Left cover of a serving robot's base. Origin on the floor under the robot's middle; x forward, y left, z up, mm.
- Chassis, underside z 130: M4 thread (−130, 223).
- Deck, underside z 319: 3.4 holes (±108, 195).
- M4 threads in upright brackets: front (272, 10), z 71 and 114; side (130, 244, 114); rear (−263, 104), z 152 and 195.
- Tyre: middle at x 0; reaches y 242.5, and z 170 at rest or 183 when its sprung arm is right up.
- Scanner at (195, 0) looks out at z 251 to 269, from straight ahead to 115° left.
- Camera window, 64 × 70, across the middle at z 191.
- A rear panel fills the back to y 95 and z 266; a stop button housing, 96 wide, stands above it.
- The right cover meets this one at y 0 and must stay flush.
- Room: y 300, x ±300; sills 10 high.
- Shoes, chair legs, wet cloths. 2,000 a year.

A bowed cover with this many openings suits injection moulding. Black ABS takes kicks and hides scuffs. The wall is 3 mm, with rounded inside corners.

The skirt reaches down to 34 mm above the floor, and to 31 mm beside the wheel, which hides most of the wheel and still clears a 10 mm sill by 21 mm. Above the shoulder the body steps in 11 mm to a waist under the deck.

The scanner's slot is a wedge that sweeps back 25° as it goes outward, which gives the view to 115°. Its floor and roof open by 1° each, so it also leaves the mould sideways.

One lug goes under the chassis for an M4 screw, and two under the deck take M3 threaded inserts. The seam screws are countersunk flush, and the side screw sits in a 22 mm well.

High at the front seam there is no bracket, so ribs 8 mm long reach behind the other cover and keep the two flush. A shallow round blister, 2 mm high, marks the wheel.

The part in CadQuery (millimetres):

```python
"""Base shell left."""

import math
import cadquery as cq

T48 = 4.76
T64 = 6.35
CLEAR = {3: 3.4, 4: 4.5, 5: 5.5, 6: 6.6, 8: 9}  # ISO 273 clearance holes
CSK = {3: 6.72, 4: 8.96, 5: 11.2}  # ISO 10642 countersunk heads
HALF_LENGTH, HALF_WIDTH = 275, 267.5
END_R, SIDE_R, CORNER_R = 700, 900, 200
WALL = 3
SEAM = 0.3
WALL_R = WALL / 2
CHASSIS_Z = 130
CHASSIS_TOP = CHASSIS_Z + T64
DECK_TOP = 324
DECK_Z = DECK_TOP - T48
SILL = 358
RAIL_H = 15
SKIRT_Z, SKIRT_R, SKIRT_LIP = 17, 45, 10
BLISTER_Z, BLISTER_R, BLISTER_H, BLISTER_SLOPE = 108, 95, 2, 40  # the raised round over each wheel
SHOULDER_Z, WAIST_Z, WAIST_IN = 240, 288, 11
SLOT_X, SLOT_Z, SLOT_TOP, SLOT_SWEEP, SLOT_RAMP = 158, 238, 274, 25, (90, 18)  # the scanner sees 230 degrees
SCANNER_X = 195
LOW_LUGS = [(-130, 223)]
SIDE_SCREW_X, SIDE_SCREW_Y, SIDE_WELL = 130, 247, 22  # the sunk screw ahead of each wheel
TOP_LUGS, INSERT_L = [(-108, 195), (108, 195)], 4
HATCH_HALF = 95  # the rear panel, behind which battery and fuses lie
SEAM_W = 36
SEAM_HOLES = 20
SEAM_HOLES_Z = (16, 59)
FINGERS_Z, FINGER_STEP, FINGER_L, FINGER_W = (294, 308), 3.5, 8, 6
PORT_LEAN = 13
WINDOW_W = 64
WINDOW_H = 70
LOW_WINDOW_Z = 191
POD_W = 96
POD_H = 77
POD_X = 274
POD_Z = SILL - RAIL_H - SEAM - POD_H / 2


def sin(degrees):
    return math.sin(math.radians(degrees))


def cos(degrees):
    return math.cos(math.radians(degrees))


def tan(degrees):
    return math.tan(math.radians(degrees))


def path(rows, workplane):
    """Lines and arcs through rows (x, y) or (x, y, corner radius)."""
    points = [cq.Vector(r[0], r[1]) for r in rows]
    for k, (row, p) in enumerate(zip(rows, points)):
        corner = [p]
        if len(row) == 3:
            a = (points[k - 1] - p).normalized()
            b = (points[(k + 1) % len(rows)] - p).normalized()
            half = a.getAngle(b) / 2
            reach = row[2] / math.tan(half)
            middle = p + (a + b).normalized() * (row[2] / math.sin(half) - row[2])
            corner = [p + a * reach, middle, p + b * reach]
        start = (corner[0].x, corner[0].y)
        workplane = workplane.lineTo(*start) if k else workplane.moveTo(*start)
        if len(corner) == 3:
            workplane = workplane.threePointArc(*((v.x, v.y) for v in corner[1:]))
    return workplane.close()


def turned(rows):
    """A profile of rows (radius, z) revolved about z."""
    return cq.Workplane("XZ").polyline(rows).close().revolve(360, (0, 0), (0, 1)).val()


def plug(width, height, radius, z0, z1, draft=1.5, x=0, y=0):
    """A rounded block of that size at z0, which narrows toward z1 by its draft."""
    wires = []
    for z, d in ((z0, 0), (z1, abs(z1 - z0) * tan(draft))):
        rows = [(x + a * (width / 2 - d), y + b * (height / 2 - d), radius - d) for a, b in ((1, -1), (1, 1), (-1, 1), (-1, -1))]
        wires.append(path(rows, cq.Workplane("XY", origin=(0, 0, z))).val())
    return cq.Solid.makeLoft(wires, True)


def peg(diameter, z0, z1, draft=0.0):
    """A round boss or hole of that diameter at z0, which narrows toward z1."""
    return turned([(0, z0), (diameter / 2, z0), (diameter / 2 - abs(z1 - z0) * tan(draft), z1), (0, z1)])


def corner_centre(half_length):
    end, side = cq.Vector(half_length - END_R, 0), cq.Vector(0, HALF_WIDTH - SIDE_R)
    span, way = (side - end).Length, (side - end).normalized()
    along = ((END_R - CORNER_R) ** 2 - (SIDE_R - CORNER_R) ** 2 + span**2) / (2 * span)
    return end + way * along + cq.Vector(-way.y, way.x) * math.sqrt((END_R - CORNER_R) ** 2 - along**2)


def plan_arcs():
    """The robot's outline from above: eight tangent arcs (x, y, radius, from, to)."""
    c = corner_centre(HALF_LENGTH)
    a, b = math.degrees(math.asin(c.y / (END_R - CORNER_R))), math.degrees(math.acos(c.x / (SIDE_R - CORNER_R)))
    arcs = [
        (HALF_LENGTH - END_R, 0, END_R, -a, a),
        (c.x, c.y, CORNER_R, a, b),
        (0, HALF_WIDTH - SIDE_R, SIDE_R, b, 180 - b),
        (-c.x, c.y, CORNER_R, 180 - b, 180 - a),
    ]
    return arcs + [(-x, -y, r, t0 + 180, t1 + 180) for x, y, r, t0, t1 in arcs]


def plan(offset=0, z=0):
    """The outline as a wire, that much larger, at height z."""
    return cq.Wire.assembleEdges([
        cq.Edge.makeThreePointArc(*(cq.Vector(x + (r + offset) * cos(t), y + (r + offset) * sin(t), z) for t in (t0, (t0 + t1) / 2, t1)))
        for x, y, r, t0, t1 in plan_arcs()
    ])


def drum(rows):
    """The solid inside a profile of rows (offset, z, radius) swept round the outline, flat at its first and last row."""
    height = rows[-1][1] - rows[0][1]
    faces = [cq.Face.makeFromWires(plan(row[0], row[1])) for row in (rows[0], rows[-1])]
    for x, y, r, t0, t1 in plan_arcs():
        profile = path([(r + row[0], *row[1:]) for row in rows], cq.Workplane("XZ"))
        sector = profile.revolve(t1 - t0, (0, 0), (0, 1))
        # only the sector's ends and its inner face reach from bottom to top
        skin = sector.faces().filter(lambda f: f.BoundingBox().zlen < height - 1)
        place = cq.Location((x, y, 0), (0, 0, 1), t0)
        faces += [face.moved(place) for face in skin.vals()]
    return cq.Solid.makeSolid(cq.Shell.makeShell(faces)).fix()


def lies_on(edge, *solids):
    """Whether an edge lies on the skin of all these solids."""
    middle = cq.Vertex.makeVertex(*edge.positionAt(0.5).toTuple())
    return all(solid.Shells()[0].distance(middle) < 0.01 for solid in solids)


def base_skin(d):
    """The base's outer body, d under its surface."""
    low = d * tan(PORT_LEAN / 2)
    return drum([
        (-60, SKIRT_Z + d),
        (-d, SKIRT_Z + d, SKIRT_R - d),
        (-d, SHOULDER_Z - low, 12 - d),
        (-WAIST_IN - d, WAIST_Z - low, 20 + d),
        (-WAIST_IN - d, DECK_Z - 1 + d),
        (-WAIST_IN - WALL - d, DECK_Z + d),
    ])


def base_side(d):
    """The same with the wheel blister."""
    rim = BLISTER_R - d / sin(BLISTER_SLOPE)
    place = cq.Location((0, HALF_WIDTH + BLISTER_H, BLISTER_Z), (1, 0, 0), -90) * cq.Location((0, 0, 0), (0, 0, 1), 90)
    blister = peg(2 * (rim + 20 / tan(BLISTER_SLOPE)), -20, 3, 90 - BLISTER_SLOPE).moved(place)
    return cq.Workplane(obj=base_skin(d - BLISTER_H)).intersect(blister).union(base_skin(d))


def rear_seam():
    """On the flat behind the seam of the rear panel, x outward."""
    c = corner_centre(HALF_LENGTH)
    yaw = math.degrees(math.asin((HATCH_HALF - c.y) / CORNER_R))
    return cq.Location((-c.x, c.y, CHASSIS_TOP), (0, 0, 1), 180 - yaw) * cq.Location((CORNER_R - WALL - 1, 0, 0))


SEAMS = [
    rear_seam(),
    cq.Location((HALF_LENGTH - END_R + math.sqrt((END_R - WALL) ** 2 - SEAM_W**2 / 4), 0, CHASSIS_Z), (1, 0, 0), 180),
]
SIDE_SCREW = cq.Location((SIDE_SCREW_X, SIDE_SCREW_Y, CHASSIS_Z - SEAM_HOLES_Z[0]), (1, 0, 0), -90)


def on_wall(place, y, z):
    """Where a screw into a seam bracket leaves the wall, z outward."""
    start = (place * cq.Location((0, y, z))).toTuple()[0]
    reach = plan().distance(cq.Vertex.makeVertex(start[0], start[1], 0))
    return place * cq.Location((reach, y, z)) * cq.Location((0, 0, 0), (0, 1, 0), 90)


SHELL_SCREWS = [on_wall(place, -SEAM_HOLES / 2, z) for place in SEAMS for z in SEAM_HOLES_Z]


def scanner_slot(d):
    """The wedge that the scanner looks through, d larger."""
    wires = []
    for y in (-10, HALF_WIDTH + 10):
        back, floor, roof = SLOT_X - y * tan(SLOT_SWEEP), SLOT_Z - y * tan(1) - d, SLOT_TOP + y * tan(1) + d
        wall = back - d / cos(SLOT_SWEEP)
        rows = [(back + 300, floor), (back + SLOT_RAMP[0], floor, 200), (wall, floor + SLOT_RAMP[1] + d / 5, 12 + d), (wall, roof, 5 + d), (back + 300, roof)]
        wires.append(path(rows, cq.Workplane("XZ", origin=(0, y, 0))).val())
    return cq.Solid.makeLoft(wires, True)


def seam_opening(width, height, x, z):
    """A rounded opening across the seam of the two shells, with draft toward each."""
    low = height / 2 - width / 2 * tan(0.7)
    rows = [(0, -height / 2), (width / 2, -low, 8), (width / 2, low, 8), (0, height / 2), (-width / 2, low, 8), (-width / 2, -low, 8)]
    return path(rows, cq.Workplane("YZ", origin=(x - 20, 0, z))).extrude(25)


def hatch():
    """What the rear panel takes of the base."""
    top = POD_Z - POD_H / 2
    low = top - HATCH_HALF * tan(0.7)
    rows = [(0, top), (HATCH_HALF, low), (HATCH_HALF, 0), (-HATCH_HALF, 0), (-HATCH_HALF, low)]
    return cq.Workplane("YZ", origin=(-300, 0, 0)).polyline(rows).close().extrude(100)


def underside():
    return cq.Solid.extrudeLinear(plan(-SKIRT_LIP), [], cq.Vector(0, 0, 60))


def bar(width, thick, x, y0, y1, top):
    """Hangs under z = top, and grows toward the wall by its draft."""
    wires = []
    for y in (y0, y1):
        half, low = width / 2 + (y - y0) * tan(1), -thick - (y - y0) * tan(0.6)
        rows = [(half, 0), (half, low), (-half, low), (-half, 0)]
        wires.append(path(rows, cq.Workplane("XZ", origin=(x, y, top))).val())
    return cq.Solid.makeLoft(wires, True)


def countersink(hole, head):
    """For a countersunk head flush with z = 0."""
    return turned([(0, 1), (head / 2 + 1, 1), (hole / 2, (hole - head) / 2), (hole / 2, -12), (0, -12)])


nose = HALF_LENGTH - WAIST_IN - WALL
fingers = [cq.Location((nose, 0, z + FINGER_STEP), (1, 0, 0), -90) for z in FINGERS_Z]

well = cq.Workplane(obj=peg(SIDE_WELL, 0, 20, -3)).edges("<Z").fillet(WALL_R)

inside = base_side(WALL)
room = inside
for recess in (scanner_slot(WALL), peg(SIDE_WELL + 4, -WALL, 20, -3).moved(SIDE_SCREW)):
    room = room.cut(recess)
    room = room.edges().filter(lambda e: lies_on(e, recess, inside.val())).fillet(WALL_R)
seam_flat = cq.Workplane("XY").box(10, 800, 1500, centered=(False, True, False)).translate((0, 0, -100))
room = room.cut(seam_flat.val().moved(rear_seam()))
for places, width, thick, top in ((LOW_LUGS, 14, WALL, CHASSIS_Z), (TOP_LUGS, 9, INSERT_L, DECK_Z)):
    for x, y in places:  # lugs under chassis and deck
        room = room.cut(bar(width, thick - 6 * tan(0.6), x, y - 6, HALF_WIDTH, top))
for finger in fingers:
    room = room.cut(plug(2 * FINGER_W, 2, 0.5, 0, 110, -0.5).moved(finger))

left_half = cq.Workplane("XY").box(800, 400, 1500, centered=(True, False, False)).translate((0, SEAM / 2, -100))
shell = (
    base_side(0)
    .intersect(left_half)
    .cut(scanner_slot(0))
    .cut(room)
    .cut(underside())
    .cut(peg(50, SLOT_Z - 10, SLOT_TOP - 8).moved(cq.Location((SCANNER_X, 0, 0))))  # the scanner's head comes through
    .cut(seam_opening(WINDOW_W, WINDOW_H + 0.8, HALF_LENGTH, LOW_WINDOW_Z))
    .cut(seam_opening(POD_W + 2 * SEAM, POD_H + 20, POD_X, POD_Z).rotate((0, 0, 0), (0, 0, 1), 180))
    .cut(hatch())
    .cut(well.val().moved(SIDE_SCREW))
)
for finger in fingers:  # ribs that reach behind the other shell and keep the two flush
    shell = shell.union(plug(FINGER_W - 0.4, 1.9, 0.5, SEAM, -FINGER_L, 2, x=-FINGER_W / 2 + 0.1).moved(finger))

for x, y in LOW_LUGS:
    shell = shell.cut(peg(CLEAR[4], CHASSIS_Z - 5, CHASSIS_Z + 1).moved(cq.Location((x, y, 0))))
for x, y in TOP_LUGS:
    shell = shell.cut(peg(4, DECK_Z - 8, DECK_Z + 1).moved(cq.Location((x, y, 0))))
shell = shell.cut(peg(CLEAR[4], 0, -WALL).moved(SIDE_SCREW))
for screw in SHELL_SCREWS:
    shell = shell.cut(countersink(CLEAR[4], CSK[4]).moved(screw))

result = shell
```
